- One depth camera and two drop sensors look out through one smoked plastic window. Light from their emitters must not reach their receivers by way of the window's back face.
- Datum: the camera's centre, x across. All lens centres lie on one line.
- Camera lenses: 9 mm across, at x = -30, -8, 12 and 30. The camera's face is 90 x 25 mm.
- Sensor lenses: 4 mm across, at x = ±59 and ±67. Each sensor's face is 16 x 12 mm.
- All faces lie in one plane, parallel to the window's flat back and 1.4 mm from it.
- The window is fitted after the sensors, and must not strain them.
- Needed: 1,000 a year.

Every lens needs a cell of its own, closed at both the window and the sensor. A rigid frame would leave a gap or press on the lenses, so I use soft black foam, 2 mm thick. The 1.4 mm gap squeezes it by 30 %.

The strip is 146 x 16 mm with eight holes in a row. Camera holes are 10 mm wide and sensor holes 4.5 mm, a little larger than the lenses, so that a strip bonded slightly off its place doesn't cover them. The narrowest web, between a sensor's two lenses, is 8 − 4.5 = 3.5 mm, still wider than the foam is thick. Beside the camera holes 3 mm remain to the long edges, and 3.75 mm at the ends.

One stroke of a steel-rule die cuts outline and holes together, so their spacing doesn't depend on the assembler. The strip is bonded to the window and goes on with it.

The strip can be bonded end for end. Round middle camera holes would then lie at x = -12 and 8, and the foam would cover 3.5 mm of each middle lens. So these two holes are slots, 14 mm long and 10 mm wide, centred at x = ±10. The strip fits either way round, and 6 mm of foam remains between the slots.

CAD program (FreeCAD, mm):

```python
"""Brow baffle. Squeezed between the window and the faces around the lenses, it gives each emitter and receiver a cell of its own."""

import FreeCAD as App
import Part
from FreeCAD import Vector

SIDES = (-1, 1)
DEPTH_LENSES = (-30, -8, 12, 30)
FAR_X = 63
BAFFLE = (146, 16, 3)
DROP_LENSES = (-4, 4)
GASKET_T = 2
BAFFLE_SLOT, BAFFLE_SLOT_X = (14, 10), 10  # they clear the camera's middle lenses with the strip either way round
BAFFLE_HOLES = [*[(x, 10) for x in DEPTH_LENSES[::3]], *[(s * FAR_X + x, 4.5) for s in SIDES for x in DROP_LENSES]]  # place, diameter


def slot(x, length, width):
    """A slot along X, centred on x, as long and as wide overall as given."""
    r = width / 2
    x0, x1 = x - length / 2 + r, x + length / 2 - r
    wire = Part.Wire([
        Part.LineSegment(Vector(x0, -r, 0), Vector(x1, -r, 0)).toShape(),
        Part.Arc(Vector(x1, -r, 0), Vector(x1 + r, 0, 0), Vector(x1, r, 0)).toShape(),
        Part.LineSegment(Vector(x1, r, 0), Vector(x0, r, 0)).toShape(),
        Part.Arc(Vector(x0, r, 0), Vector(x0 - r, 0, 0), Vector(x0, -r, 0)).toShape(),
    ])
    return Part.Face(wire).extrude(Vector(0, 0, GASKET_T))


length, width, radius = BAFFLE
part = Part.makeBox(length, width, GASKET_T, Vector(-length / 2, -width / 2, 0))
corners = [e for e in part.Edges if abs(e.CenterOfMass.z - GASKET_T / 2) < 1e-6]
part = part.makeFillet(radius, corners)

for x, d in BAFFLE_HOLES:
    part = part.cut(Part.makeCylinder(d / 2, GASKET_T, Vector(x, 0, 0)))
for s in SIDES:
    part = part.cut(slot(s * BAFFLE_SLOT_X, *BAFFLE_SLOT))

result = part
Part.show(result)
```
